Under the deck of a taping machine a hand-turned screw moves a bronze nut, and this block passes the nut's motion on to a 25 mm wide rail above the deck: 65.4 mm of travel against about 30 N. Measured from the screw's axis, the deck's underside is 20 mm up and the rail's underside 32.6 mm up, with a 13 mm wide slot through the deck between them. Two M4 screws come down through the rail, 9 and 19 mm in front of its rear face, and reach 9.1 mm below its underside. The nut is 28.07 mm in diameter and 26 mm long behind a 34 mm flange, whose back stands 8 mm in front of the rail's front face; it must not turn, and it takes grease through a hole 10 mm behind the flange, from an M6 nipple with 5.5 mm of thread that is reached from below. The yearly need is 150.

The nut sits below the deck and the rail above it, so the part is a block with a neck. Both are milled from one piece of 6061, which is then anodised.

The nut is pressed into a 28 mm bore with 0.07 mm of interference, which keeps it from turning. The block is 36 mm wide, so 4 mm of wall stands at each side. Below the bore the wall is 7 mm, enough for the nipple's 5.5 mm thread. The block's top ends 18 mm above the axis, 2 mm under the deck.

The neck is 11 mm wide and clears the slot by 1 mm a side. It runs under the full 25 mm of the rail and takes two M4 screws. Its rear part overhangs the block and passes 1 mm above the nut's projecting end. Neck and block overlap by only 12 mm, but the load there is small: 30 N × 18 mm / 264 mm³ = 2 MPa.

CAD program (OpenSCAD, mm):

```openscad
// Nut block.

$fn = 96;
eps = 0.01;

PITCH = [[3, 0.5], [4, 0.7], [5, 0.8], [6, 1], [8, 1.25], [12, 1.75]];
BASE_Z = 40;
BASE_H = 88;
DECK_Z = BASE_Z + BASE_H;
TAPE_W = 72;
TAPE_FLANGE = 3;
FRONT_FLANGE = 1.8;
RAIL_W = 25;
RAIL_LIFT = 0.6;
REAR_Y = -6;
FRONT_Y = REAR_Y - TAPE_W + TAPE_FLANGE + FRONT_FLANGE;
RAIL_FRONT = FRONT_Y - RAIL_W;
NECK_W = 11;
NECK_SCREWS_V = [9, 19];
LEAD_Z = 96;
CARRIAGE_Y = FRONT_Y - RAIL_W / 2;
NUT_D = 28;
NUT_BLOCK_L = 20;
NUT_Y = RAIL_FRONT - 8;  // front of the nut block
NUT_BLOCK_W = 36;
NIPPLE_DROP = 21;
UP = [0, 0, 0];
DOWN = [180, 0, 0];
FRONT = [90, 0, 0];
BACK = [90, 0, 180];

// Places the children at the points, with z turned that way.
module at(way, points) {
    for (point = points)
        translate(point) rotate(way) children();
}

module block(x0, x1, y0, y1, z0, z1) {
    translate([x0, y0, z0]) cube([x1 - x0, y1 - y0, z1 - z0]);
}

module drill(d, depth) {
    translate([0, 0, -depth]) cylinder(d = d, h = depth + eps);
}

// Blind threads, with the tap drill three pitches deeper.
module tap(m, depth) {
    pitch = lookup(m, PITCH);
    drill(m, depth);
    drill(m - pitch, depth + 3 * pitch);
}

module lead_in(bore, width) {
    translate([0, 0, -width - 0.5])
        cylinder(r1 = bore / 2 - 0.5, r2 = bore / 2 + width + eps, h = width + 0.5 + eps);
}

bore = NUT_D;
width = NUT_BLOCK_W;
drop = NIPPLE_DROP;
y0 = NUT_Y - CARRIAGE_Y;
y1 = NUT_Y + NUT_BLOCK_L - CARRIAGE_Y;
nipple = true;

top = DECK_Z + RAIL_LIFT - LEAD_Z;

difference() {
    union() {
        block(-width / 2, width / 2, y0, y1, -drop, width / 2);
        block(-NECK_W / 2, NECK_W / 2, -RAIL_W / 2, RAIL_W / 2, bore / 2 + 1, top);
    }
    at(BACK, [[0, y1, 0]]) drill(bore, y1 - y0 + eps);
    at(FRONT, [[0, y0, 0]]) lead_in(bore, 0.5);
    at(UP, [for (v = NECK_SCREWS_V) [0, RAIL_W / 2 - v, top]]) tap(4, 10);
    if (nipple)
        at(DOWN, [[0, (y0 + y1) / 2, -drop]]) drill(6, drop);
}
```
